Each end of an air valve's 30 mm bore needs a sleeve that guides the 18.8 mm plunger, seals it and lets air pass to or from the side port; with two per valve that makes 10,000 a year. From the body's end face inwards: a recess 33.3 mm wide and 2.4 mm deep, a ring to the bore (26.7 × 1.78 mm) at 11.3 mm, a plunger ring (18.64 × 3.53 mm) at 16.3 mm, the port's 18 mm wide gallery centred at 23.8 mm, and the next sleeve at 35.8 mm. A cap with an opening of up to 28 mm closes the end and takes 590 N from the sleeve at 13.8 bar. At one end a 27 mm spring seat reaches in to 8.5 mm. The air needs 100 mm².

One part has to serve both ends, so every retainer gets the well that only the spring end uses: 28 mm wide and 9 mm deep, which leaves the spring seat 0.5 mm clear of its floor. I turn it from brass, with sleeve, guide and gland in one chucking so that they run true.

A 33 mm collar, 2 mm thick, lies in the recess and hands the end load straight to the cap. The guide is 18.9 mm in diameter and 13 mm long, with 0.1 mm of play on the plunger. It encloses a 25.1 by 4.8 mm gland, which squeezes the ring by 11 %.

Further in, the sleeve becomes a thin skirt, 25.5 over 23.5 mm, with four 9.5 mm windows. They total 283 mm², and the 2.35 mm gap round the plunger passes 156 mm². Between the windows about 38 mm² of brass carries 590 N at 16 MPa. The length of 35.65 mm leaves 0.15 mm before the next sleeve.

CAD program (build123d, mm):

```python
"""Retainer."""

from build123d import *

BODY_L = 101.6
END = BODY_L / 2
PORT_PITCH = 27
GLAND_D = 25.1
GLAND_W = 4.8
GROOVE_D = 27.3
GROOVE_W = 2.4
BORE_D, RING_PITCH, SEAL_AT = 30, 23, 12.5  # SEAL_AT: from a port to its sleeve ring
WAIST_D, WAIST_L, WINDOW_D, WINDOWS = 25.5, 16, 9.5, 4
SLEEVE_D, WAIST_ID, SPACER_L, STACK_PLAY = BORE_D - 0.06, 23.5, 30, 0.3
GUIDE_D = 18.9
GUIDE_L = 13
COLLAR_D = 33
COLLAR_T = 2
WELL_DEPTH = 9
RINGS = [k * RING_PITCH for k in (-1.5, -0.5, 0.5, 1.5)]
SEALS = [-PORT_PITCH - SEAL_AT, -SEAL_AT, SEAL_AT, PORT_PITCH + SEAL_AT]
RETAINER_L = END - (SPACER_L + STACK_PLAY) / 2
CUP_D = 28
SEAL_BREAK = 0.2


def sleeve(profile, windows_at, rings_at, seals_at):
    """A turned sleeve with its windows, the O-rings' glands inside and the sleeve rings' grooves outside."""
    with BuildPart() as part:
        with BuildSketch(Plane.XZ):
            Polygon(*profile, align=None)
            with Locations(*[(0, z) for z in rings_at]):
                Rectangle(GLAND_D, GLAND_W, mode=Mode.SUBTRACT)
            with Locations(*[(BORE_D / 2, z) for z in seals_at]):
                Rectangle(BORE_D - GROOVE_D, GROOVE_W, mode=Mode.SUBTRACT)
        revolve(axis=Axis.Z)
        with Locations((0, 0, windows_at)), PolarLocations(WAIST_D / 2, WINDOWS):
            Cylinder(WINDOW_D / 2, WINDOW_D, rotation=(0, 90, 0), mode=Mode.SUBTRACT)
    return part.part


def retainer_profile():
    """Radius and z of the outside and of the bore, each from the inner end to the collar."""
    step, guide = END - RING_PITCH - WAIST_L / 2, WELL_DEPTH + GUIDE_L
    outside = [(WAIST_D / 2, RETAINER_L), (WAIST_D / 2, step), (SLEEVE_D / 2 - SEAL_BREAK, step), (SLEEVE_D / 2, step - SEAL_BREAK),
               (SLEEVE_D / 2, COLLAR_T), (COLLAR_D / 2, COLLAR_T), (COLLAR_D / 2, 0)]
    bore = [(WAIST_ID / 2, RETAINER_L), (WAIST_ID / 2, guide), (GUIDE_D / 2 + SEAL_BREAK, guide), (GUIDE_D / 2, guide - SEAL_BREAK),
            (GUIDE_D / 2, WELL_DEPTH + SEAL_BREAK), (GUIDE_D / 2 + SEAL_BREAK, WELL_DEPTH), (CUP_D / 2, WELL_DEPTH), (CUP_D / 2, 0)]
    return outside, bore


outside, bore = retainer_profile()

result = sleeve(bore + outside[::-1], END - RING_PITCH, [END - RINGS[-1]], [END - SEALS[-1]])
```
